- Cross member at mid-length of a soldering oven's frame. It supports a 12 mm aluminium deck from below.
- Datum: the deck's underside, midway between two lengthwise ledges. These are steel angles 40 x 40 x 4. Their level legs carry the deck and point inward, and their upright legs stand 792 mm apart.
- The rail must support the deck at the same height as the ledges.
- Load: the vacuum chamber with lid, bridge and hot plate, about 120 kg, has its middle 170 mm to the right. Take 1.3 kN at mid-span.
- Below, two 10 mm shafts run crosswise to the rail, 310 mm in front of the middle and 160 mm behind it. Raised, their tops come within 46 mm of the deck.
- To the right, cable bushes and screw heads begin 35 mm from the rail's centreline.
- Dry, indoors; 40 a year.

The rail has to span 792 mm in less than 46 mm of height. I use 60 x 40 x 4 mm rectangular tube in S235, laid flat. The raised shafts then pass 6 mm below it; on edge, the same tube would reach 60 mm down and they would hit it.

With 1.3 kN at mid-span the bending moment is 1,300 x 792 / 4 = 257 N·m. The section modulus lying flat is 8,500 mm³, so the stress is 30 MPa. The sag is about 0.4 mm.

At each end the top wall is milled away, 4 mm deep and 37 mm long. The ends slip under the ledges' level legs, which are 4 mm thick, so the rail's top comes flush with theirs and the deck lies on one plane. A rolled angle of this size has a root radius of 6 mm inside. With square upper corners the rail would stop up to 6 mm low, and the raised shafts could touch it. So the upper corner of each side wall is bevelled 7 mm x 45° at both ends, 1 mm more than the radius takes up. The ends meet the upright legs and are welded there.

Tube of this size is stock, so one piece needs only two saw cuts, two notches and the four bevels. It is powder coated with the frame.

The part in FreeCAD (millimetres):

```python
"""Deck rail. Its ends are notched under the ledges, and bevelled to clear their root radius.

The origin is the tube's centre, 20 mm below the deck's underside; x runs along the rail, z up.
"""

import FreeCAD as App
import Part
from FreeCAD import Vector

TUBE = 50
FRAME_FRONT = -415
FRAME_BACK = 485
INNER_FRONT = FRAME_FRONT + TUBE
INNER_BACK = FRAME_BACK - TUBE
LEDGE = 40
LEDGE_WALL = 4
ROOT_BEVEL = 7  # the ledges are rolled angles, with a root radius of 6 inside
DECK_RAIL = (60, 40, 4)
SIDES = (-1, 1)


def both(size, about=0):
    return about - size, about + size


def block(xs, ys, zs):
    spans = (xs, ys, zs)
    return Part.makeBox(*(abs(b - a) for a, b in spans), Vector(*(min(span) for span in spans)))


def bar(xs, ys, zs, r):
    """A block with its four edges along x rounded."""
    box = block(xs, ys, zs)
    return box.makeFillet(r, [e for e in box.Edges if e.BoundBox.XLength > 1])


reach, (wide, high, wall) = (INNER_BACK - INNER_FRONT) / 2, DECK_RAIL
rail = bar(both(reach - LEDGE_WALL), both(wide / 2), both(high / 2), wall + 1)
rail = rail.cut(bar(both(reach), both(wide / 2 - wall), both(high / 2 - wall), 1))
for s in SIDES:
    rail = rail.cut(block((s * (reach - LEDGE - 1), s * reach), both(wide), (high / 2 - LEDGE_WALL, high)))
    # The bevel's wedge stands 1 mm out of the rail's end and top.
    wedge = [(0, 0), (ROOT_BEVEL + 2, 0), (0, ROOT_BEVEL + 2), (0, 0)]
    corners = [Vector(s * (reach - LEDGE_WALL + 1 - u), -wide, high / 2 - LEDGE_WALL + 1 - v) for u, v in wedge]
    rail = rail.cut(Part.Face(Part.makePolygon(corners)).extrude(Vector(0, 2 * wide, 0)))

result = rail.removeSplitter()
Part.show(result)
```
